We need the frame that carries a small robot's foam head on its nodding servo; five a year. Datum: centre of the nod axis, x forward, y left, z up.

The servo case fills x −35.25 to 11.25, y ±17, z ±14.25. It has M2.5 threads in its top at x −8 and −32, y ±6, and in its rear end at y ±6, z −8. Bracket ears stand beside it from 19.2 mm either side of the middle.

The head is a soft foam half-dome, hollow to radius 81 and 96 outside. The hollow has a small flat ceiling 80 above the rim plane. Its centre is at x −38, z −28, and it is tilted 15° with the front up.

When the robot falls on its head, the servo resists with up to 3.0 N m. Keep the frame light, since the servo has to move it. Indoor use.

Foam tears under point loads, so I spread the head's load over several bonded faces at radius 81. These are an arch 18 mm wide across the top, a brow 12 mm high round the front, and a nape strip 12 mm wide behind. Three tabs, 1.5 mm thick, reach out to radius 93 under the rim, so the dome also stands on something and does not hang on glue alone.

The servo seat is an L: a plate on top of the case and a wall behind it, both 3.4 mm thick. Four screws go down and two go in from behind, so the 3.0 N m is held in two directions. The seat is 24 mm wide and stays between the bracket's ears. Two struts, 4 mm thick and at 45°, tie it to the arch.

PLA is stiff enough, and printing gives this open, curved shape without a tool. It is printed rim down, on the flat undersides of the three tabs, with supports under brow, seat, nape and arch; the seat's lowest edge is then 16 mm above the bed.

The model, in CadQuery:

```python
"""Head frame. Sits on the pitch servo's case. The dome is bonded to its arch, its brow and its nape, and its rim stands on three tabs."""

import math
import cadquery as cq

SERVO_L = 46.5
SERVO_W = 28.5
SERVO_T = 34
SERVO_NOSE = 11.25
SERVO_TAIL, SERVO_HALF = SERVO_L - SERVO_NOSE, SERVO_W / 2
SIDE_HOLES, HOLE_ROWS, END_HOLES = (8, 32), (11, 23), (-8, 8)  # M2.5: along the case, behind its front, across its tail
FIT, WALL, LAND = 0.1, 3.4, 3.5  # gap at a servo's open seat, wall beside it, plastic under a screw head
M25_HOLE = 2.8
M25_BORE = 5
HEAD_CENTRE, DOME_R, DOME_WALL = (-38, -28), 96, 15
DOME_CEILING = 80  # the hollow ends in a small flat
ARCH_W, ARCH_T, ARCH_FOOT, ARCH_HALF, ARCH_STRUT = 18, 4, 38, 69, 45
BROW_ANGLE, BROW_H, SEAT_T, NAPE_W = 84, 12, 3, 12  # the dome's seats at the front and the back
TAB_ANGLES, TAB_W, TAB_T, TAB_REACH = (-80, 80, 180), 9, 1.5, 93  # under the dome's rim
COVER_TILT = 15


def polar(r, degrees):
    return r * math.cos(math.radians(degrees)), r * math.sin(math.radians(degrees))


inside, top, tail = DOME_R - DOME_WALL, SERVO_HALF + FIT, -SERVO_TAIL - FIT
c, s = polar(1, COVER_TILT)
dome = cq.Plane(origin=(HEAD_CENTRE[0], 0, HEAD_CENTRE[1]), xDir=(c, 0, s), normal=(-s, 0, c))
across = cq.Plane(dome.origin, dome.yDir, dome.xDir)
along = cq.Plane(dome.origin, dome.xDir, -dome.yDir)


def brow(r, z):
    p = dome.toWorldCoords((r, 0, z))
    return p.x, p.z


# arch and struts
arch = cq.Workplane(across).circle(inside + 2).circle(inside - ARCH_T).extrude(ARCH_W / 2, both=True)
for k in (-1, 1):
    arch = arch.union(
        cq.Workplane(across)
        .transformed(offset=(0, ARCH_FOOT - 2, 0), rotate=(0, 0, k * ARCH_STRUT))
        .center(0, inside / 2)
        .rect(ARCH_T, inside)
        .extrude(ARCH_W / 2, both=True)
    )
arch = arch.intersect(
    cq.Workplane(across).center(0, ARCH_FOOT + inside / 2).rect(2 * ARCH_HALF, inside).extrude(ARCH_W, both=True)
)

# nape
nape = (
    cq.Workplane(along)
    .circle(inside + 2)
    .circle(inside - SEAT_T)
    .extrude(NAPE_W / 2, both=True)
    .intersect(cq.Workplane(along).center(-DOME_R / 2, DOME_R / 2).rect(DOME_R, DOME_R).extrude(NAPE_W, both=True))
)

# brow
front = (
    cq.Workplane(dome)
    .polyline([(0, 0), polar(2 * inside, -BROW_ANGLE), (2 * inside, 0), polar(2 * inside, BROW_ANGLE)])
    .close()
    .extrude(BROW_H)
    .cut(cq.Workplane(dome).circle(inside - SEAT_T - 0.5).extrude(BROW_H))
)

seat = (
    cq.Workplane("XZ")
    .polyline([
        (tail - WALL, -12), (tail, -12), (tail, top), (14, top),
        brow(inside, BROW_H - 6), brow(inside, BROW_H + 2),
        (15, top + WALL), (tail - WALL - 2, top + WALL),
        brow(-ARCH_W / 2, ARCH_FOOT + 8), brow(-ARCH_W / 2, ARCH_FOOT - 2), (tail - WALL, 0),
    ])
    .close()
    .extrude(12, both=True)
)

result = (
    arch.union(nape)
    .union(front)
    .union(seat)
    .intersect(cq.Workplane(dome).transformed(rotate=(0, 0, 100)).sphere(inside))
    .cut(cq.Workplane(dome).workplane(offset=DOME_CEILING).circle(DOME_R / 2).extrude(DOME_WALL))
)

tab_start = inside - SEAT_T + 0.5
for angle in TAB_ANGLES:
    result = result.union(
        cq.Workplane(dome)
        .transformed(rotate=(0, 0, angle))
        .center((tab_start + TAB_REACH) / 2, 0)
        .rect(TAB_REACH - tab_start, TAB_W)
        .extrude(-TAB_T)
    )

# A clearance hole from a screw head's seat, and the counterbore behind it.
rows = [SERVO_T / 2 - row for row in HOLE_ROWS]
screws = cq.Workplane("XY", origin=(0, 0, top + WALL)).pushPoints([(-x, y) for y in rows for x in SIDE_HOLES])
ends = cq.Workplane("YZ", origin=(tail, 0, 0)).pushPoints([(y, END_HOLES[0]) for y in rows])
result = (
    result.cut(screws.circle(M25_HOLE / 2).extrude(-(LAND + 1)))
    .cut(screws.circle(M25_BORE / 2).extrude(inside))
    .cut(ends.circle(M25_HOLE / 2).extrude(-WALL))
)
```
